In a drone's rear motor housing, this holder keeps a speed controller above a metal plate, with its cooling fins down and in moving air. One per aircraft, 300 a year.

From the middle of the plate's top face, in mm:
- the controller's body is 24 wide, 50 long and 5.5 high; its fins stand 6 out of the underside and are 18 wide; leads leave at both ends;
- the plate is 2.3 thick, with holes for 2.2 x 6.5 tapping screws at (8, 30.5) and (−8, −30.5), driven from below;
- the motor's four M3 button heads, 5.7 across and 1.65 high, stand on the plate's top face at (±12.5, 0) and (0, ±12.5);
- a hook-and-loop strap, 12 wide and 1.2 thick, goes round holder and controller, so that the controller comes off the holder without tools, once the plate is unscrewed and taken out;
- plate and holder go in together from below; the holder passes through an opening in the housing's roof, of which 36 x 88 is free for it, and the plate, 62 x 72, stays under that roof;
- the controller weighs 36 g, which makes about 1 N at 3 g.

With only 1 N to carry, the shape follows the air. Two rails, each 4.2 mm wide, bear the body's long edges at a height of 10.4 mm. The fins hang between them in an 18.8 mm gap that is open at both ends for air and leads, and clear the plate by 4.4 mm. A lip, 3 mm high and 1.4 mm thick, keeps the body from sliding.

At each end a foot 5 mm thick joins the rails and has a 1.8 mm pilot hole. The screw gets about 4 mm of thread there, and its tip stays inside. Overall it is 27.2 x 68 mm, which passes the opening with room for leads.

Three arches, 13 wide and 3.2 high, cut through the foot of each rail. The strap runs through the middle pair, over a screw head on each side with 0.35 mm to spare, and air crosses under the fins through the others. I print it in ASA, standing on its feet, with supports.

The part in OpenSCAD (millimetres):

```openscad
// Controller cradle.

$fn = 96;
eps = 0.01;

PRINT_PLAY = 0.2;
TAPPING_PILOT = 1.8;
CRADLE_L = 68;
CRADLE_FOOT = 5;
CRADLE_SEAT = 10.4;
CRADLE_LIP = 3;
CRADLE_WALL = 1.4;
CRADLE_SCREWS = [[8, 30.5], [-8, -30.5]];
CRADLE_ARCH = [13, 3.2];
CRADLE_ARCH_PITCH = 17;
ESC = [24, 50, 5.5];
ESC_FINS = [18, 6];

CRADLE_W = ESC[0] + 2 * (PRINT_PLAY + CRADLE_WALL);

width = ESC[0] + 2 * PRINT_PLAY;
length = ESC[1] + 2 * PRINT_PLAY;
rail_length = length + 2 * CRADLE_WALL;
opening = ESC_FINS[0] + 4 * PRINT_PLAY;

module holes(places, d) {
    for (place = places)
        translate(place) circle(d = d);
}

module rounded_rectangle(w, l, r) {
    offset(r) square([w - 2 * r, l - 2 * r], center = true);
}

module foot() {
    linear_extrude(CRADLE_FOOT)
        difference() {
            rounded_rectangle(CRADLE_W, CRADLE_L, 3);
            holes(CRADLE_SCREWS, TAPPING_PILOT);
            // open between the rails, for the fins and the leads
            square([opening, rail_length], center = true);
        }
}

module rails() {
    linear_extrude(CRADLE_SEAT + CRADLE_LIP)
        difference() {
            square([CRADLE_W, rail_length], center = true);
            square([opening, rail_length + 2 * eps], center = true);
        }
}

// z = 0 lies on the motor plate
difference() {
    union() {
        foot();
        rails();
    }

    // the controller's seat
    translate([-width / 2, -length / 2, CRADLE_SEAT])
        cube([width, length, CRADLE_LIP + eps]);

    // arches through the rails
    for (i = [-1:1])
        translate([-CRADLE_W / 2 - eps, i * CRADLE_ARCH_PITCH - CRADLE_ARCH[0] / 2, -eps])
            cube([CRADLE_W + 2 * eps, CRADLE_ARCH[0], CRADLE_ARCH[1] + eps]);
}
```
